Design the right-hand cover between a turntable's frame and its deck, 30 a year. Datum: middle of the cover's foot, x along it, y inward, z up. Next covers join at x = ±474, at 45 degrees. Frame tabs have M5 threads at x = ±445, z = 15. The deck's edge is at y = 160, its underside at z = 161, with screws at x = ±240, y = 176. A column 72 deep, 250 wide at its foot and 15 narrower for every 100 mm up, hinged at x = 240, y = 40, z = 45, leans in 8.3 degrees and swings 7.5 further in and 4.5 out; leave 25 mm for fingers at its inner side. Two 92 mm fans, with 88 mm bores and holes on an 82.5 mm square, draw room air at x = -102.5 and -332.5, z = 53. Riders tread on the cover with 1,200 N; ribs can support it at x = -45, -160, -275 and -390, and so can a sheet-steel well round the column's foot, with sides at x = 71 and 409 and its back at y = 134.

One sheet of 2 mm DC01 with two folds makes the whole cover: an upright wall, a slope of 18 degrees for the foot, and a flat 32 mm flange that the deck's screws clamp. The sheet alone would dent under 1,200 N, but between the ribs, and from the last of them to the well, it spans only about 113 mm. It is welded to ribs and well, and powder-coated.

The column needs a notch through wall and slope. It is 272 mm wide in the wall and 252 in the slope, where the column is already narrower. It ends 135 mm in from the wall. At the end of the swing that leaves 25.7 mm for fingers between the column and the slope's edge; a notch 3 mm shorter along the slope would leave only 23, 2 short of the 25. With its back at y = 134 the well would stand in this notch, so its designer is asked to set the back 3 mm further in, at y = 137, where it meets the slope's underside just behind the notch. The model below doesn't include the well.

For each fan the laser cuts 14 slots, 4 mm wide and 6 from centre to centre: too narrow for a finger, yet they open nearly two thirds of the fan's bore. Four 4 mm holes round them take pressed-in studs, so the fans show no screw heads outside.

The model, in CadQuery:

```python
"""Right skirt."""

import math
import cadquery as cq

BOTH = (-1, 1)
CLEAR = {3: 3.4, 4: 4.5, 5: 5.5, 6: 6.6, 8: 9, 10: 11}


def tan(degrees):
    return math.tan(math.radians(degrees))


HALF, CORNER = 600, 125
FRAME_TUBE, FRAME_Z = (60, 30, 3), 35
FRAME_TOP = FRAME_Z + FRAME_TUBE[1]
SHORT_X = 240
TAB_X = 445
TAB_Z = 15
SKIRT_T, SKIRT_R, SKIRT_FLANGE, SEAM, KNEE_Z = 2, 2, 32, 0.3, 171
DECK_X = 500
DECK_Y = 438
DECK_CORNER = 55
DECK_Z = 226
SKIRT_IN, SKIRT_RISE = HALF - SKIRT_T, DECK_Z - SKIRT_T - KNEE_Z
SKIRT_HALF = HALF - CORNER - SKIRT_T * tan(22.5)
RIB_X = (45, 160, 275, 390)
FAN_BORE = 88.2
FAN_PITCH = 82.5
FAN_AT = [(sum(bay) / 2, (KNEE_Z - FRAME_TOP) / 2) for bay in (RIB_X[:2], RIB_X[2:])]  # between ribs: x, and the height over the frame
FAN_HOLES = [(s * FAN_PITCH / 2, t * FAN_PITCH / 2) for s in BOTH for t in BOTH]
FAN_SLOT, FAN_SLOT_PITCH, FAN_SLOTS = 4, 6, 14  # too narrow for a finger
FRONT_X = -SHORT_X
FRONT_NOTCH = (136, 126, 141)  # deep enough to leave 25 for fingers at the end of the column's swing


def bend(flat, y, spans, angle):
    """Sheet bends that fold a flat down along its edge at y."""
    section = cq.Workplane(cq.Plane(origin=flat.toWorldCoords((0, y, 0)), xDir=flat.xDir, normal=-flat.yDir))
    for a, b in spans:
        section = section.moveTo((a + b) / 2, SKIRT_T / 2).rect(b - a, SKIRT_T)
    return section.revolve(angle, (0, -SKIRT_R), (-1, -SKIRT_R))


# One facet: x along it, y inward, origin at the foot of its inner face.
t, r, half = SKIRT_T, SKIRT_R, SKIRT_HALF
run = SKIRT_IN - DECK_Y
slope, length = math.degrees(math.atan2(SKIRT_RISE, run)), math.hypot(SKIRT_RISE, run)
sin, cos = SKIRT_RISE / length, run / length
knee, crest = r * tan(45 - slope / 2), r * tan(slope / 2)
b = half - SEAM + (DECK_X - DECK_CORNER - half) * knee / length
d = DECK_X - DECK_CORNER - SEAM
height = KNEE_Z - FRAME_TOP - knee
top = length - knee - crest
wide = SKIRT_FLANGE - crest
notch_x = -FRONT_X
notch_wall, notch_slope, notch_depth = FRONT_NOTCH

wall_plane = cq.Plane.named("XZ")
roof_plane = cq.Plane(
    origin=(0, knee * cos, KNEE_Z - FRAME_TOP + knee * sin),
    xDir=(1, 0, 0),
    normal=(0, -sin, cos),
)

# Wall, with the screw holes of its tabs
wall = (
    cq.Workplane(wall_plane)
    .polyline([
        (0.02 - half, height - 6), (0.02 - half, 0), (half - 0.02, 0),
        (half - 0.02, height - 6), (b, height), (-b, height),
    ])
    .close()
    .extrude(t)
    .pushPoints([(s * TAB_X, TAB_Z) for s in BOTH])
    .circle(CLEAR[6] / 2)
    .cutBlind(t)
)

# Slots over each fan's bore, and the holes of its studs
fans = [(-x, z) for x, z in FAN_AT]
for k in range(FAN_SLOTS):
    y = FAN_SLOT_PITCH * (k - (FAN_SLOTS - 1) / 2)
    slot = round(math.sqrt(FAN_BORE ** 2 - 4 * y ** 2)) - 2
    wall = wall.pushPoints([(x, z + y) for x, z in fans]).slot2D(slot, FAN_SLOT).cutBlind(t)
wall = (
    wall.pushPoints([(x + u, z + v) for x, z in fans for u, v in FAN_HOLES])
    .circle(4 / 2)
    .cutBlind(t)
)
wall = wall.moveTo(notch_x, 0).rect(2 * notch_wall, 4 * height).cutBlind(t)

# Slope
notch = (
    cq.Workplane(roof_plane)
    .moveTo(notch_x, 0)
    .rect(2 * notch_slope, 2 * notch_depth)
    .extrude(t)
    .edges(cq.selectors.ParallelDirSelector(roof_plane.zDir))
    .fillet(4)
)
roof = (
    cq.Workplane(roof_plane)
    .polyline([(-b, 0), (b, 0), (d, top), (-d, top)])
    .close()
    .extrude(t)
    .cut(notch)
    .moveTo(notch_x, 0)
    .rect(2 * notch_wall, 8)
    .cutBlind(t)
)

# Flange, with its screw holes
flange = (
    cq.Workplane("XY", origin=(0, run + crest, KNEE_Z - FRAME_TOP + SKIRT_RISE))
    .polyline([(-d, 0), (d, 0), (d - wide * tan(22.5), wide), (wide * tan(22.5) - d, wide)])
    .close()
    .extrude(t)
    .pushPoints([(s * SHORT_X, SKIRT_FLANGE / 2 - crest) for s in BOTH])
    .circle(CLEAR[6] / 2)
    .cutBlind(t)
)

knee_bends = bend(wall_plane, height, [(-b, notch_x - notch_wall), (notch_x + notch_wall, b)], 90 - slope)
crest_bend = bend(roof_plane, top, [(-d, d)], slope)

result = roof.union(knee_bends).union(wall).union(crest_bend).union(flange)
```
